This screw closes the wire clamp of a household circuit breaker. It turns in place: its tip bears on a fixed copper plate, and its thread draws a steel cage forward.

All distances are forward from the plate. The cage's tapped wall, M5 x 0.8 and 4.05 mm thick, has its front face at 4.55 mm when open and 11.95 mm when closed. The plastic case surrounds the head with a hole of 8.3 mm that ends in a step at 15.3 mm. From there a 7.4 mm hole leads to the case's front at 20 mm. The screw must not fall out when the clamp is opened.

Electricians tighten it to 3 N m, with a flat blade or a cross driver, whichever is at hand. It is live at 230 V, so keep its top at least 3.5 mm below the case's front. It works indoors at -5 to 40 °C. Volume is 4 million a year.

At 3 N m the thrust is about 3 / (0.2 x 0.005) = 3,000 N, or 3,000 / 14.2 = 211 MPa in an M5 thread. I take bolt steel 23MnB4, cold headed with a rolled thread, hardened to 30 HRC and blackened.

The shank is 13 mm long, so the head stays 1 mm clear of the cage when the clamp is closed. The thread runs to 0.8 mm below the head, because the cage climbs to 11.95 mm. The tip has a 0.5 mm chamfer to start it in the cage.

The head is 8 mm across. It turns freely in the 8.3 mm hole but cannot pass the 7.4 mm one, so the case keeps the screw in. Its domed top lies 4.1 mm below the case's front, or about 3.8 mm when the screw is backed off against the step.

Two recesses share the head. A slot 1.2 mm wide, and 1.2 mm deep at the middle, runs right across for a flat blade. A cross 4.8 mm wide goes 2 mm deep for the other driver.

The part in FreeCAD (millimetres):

```python
"""Terminal screw. Z points forward from the underside of the head, 13 mm in front of the plate."""

import math

import FreeCAD as App
import Part
from FreeCAD import Vector

CROSS, CROSS_W, CROSS_DEPTH, KERF_DEPTH = 4.8, 1.2, 2, 1.2
SCREW_D = 5
SCREW_L = 13
HEAD_D = 8
HEAD_RIM = 1.9
HEAD_H = 2.9
CLEAR = 1  # cutters reach this far above the head


def turn(point, angle):
    return App.Rotation(Vector(0, 0, 1), angle).multVec(Vector(*point))


CROSS_ARM = [(CROSS / 2, -CROSS_W / 2), (CROSS / 2, CROSS_W / 2), (1.3, CROSS_W / 2), (1.05, 0.8), (1.6, 1.6), (0.8, 1.05), (CROSS_W / 2, 1.3)]
CROSS_OUTLINE = [turn((x, y, 0), 90 * k) for k in range(4) for x, y in CROSS_ARM]

r, rim = SCREW_D / 2, HEAD_D / 2

# The dome is level at the axis and ends at the rim
dome_h = HEAD_H - HEAD_RIM
dome_r = (rim**2 + dome_h**2) / (2 * dome_h)
half = math.asin(rim / dome_r) / 2
dome_mid = Vector(dome_r * math.sin(half), 0, HEAD_H - dome_r * (1 - math.cos(half)))

outline = [(0, HEAD_H), (0, -SCREW_L), (r - 0.5, -SCREW_L), (r, 0.5 - SCREW_L), (r, 0), (rim, 0), (rim, HEAD_RIM)]
points = [Vector(x, 0, z) for x, z in outline]
dome = Part.Arc(points[-1], dome_mid, points[0]).toShape()
profile = Part.Face(Part.Wire(Part.makePolygon(points).Edges + [dome]))
screw = profile.revolve(Vector(0, 0, 0), Vector(0, 0, 1), 360)

cross = Part.Face(Part.makePolygon(CROSS_OUTLINE + CROSS_OUTLINE[:1]))
cross.translate(Vector(0, 0, HEAD_H - CROSS_DEPTH))
screw = screw.cut(cross.extrude(Vector(0, 0, CROSS_DEPTH + CLEAR)))

kerf = Part.makeBox(HEAD_D + 1, CROSS_W, KERF_DEPTH + CLEAR, Vector(-(HEAD_D + 1) / 2, -CROSS_W / 2, HEAD_H - KERF_DEPTH))
screw = screw.cut(kerf).removeSplitter()

result = screw
Part.show(result)
```
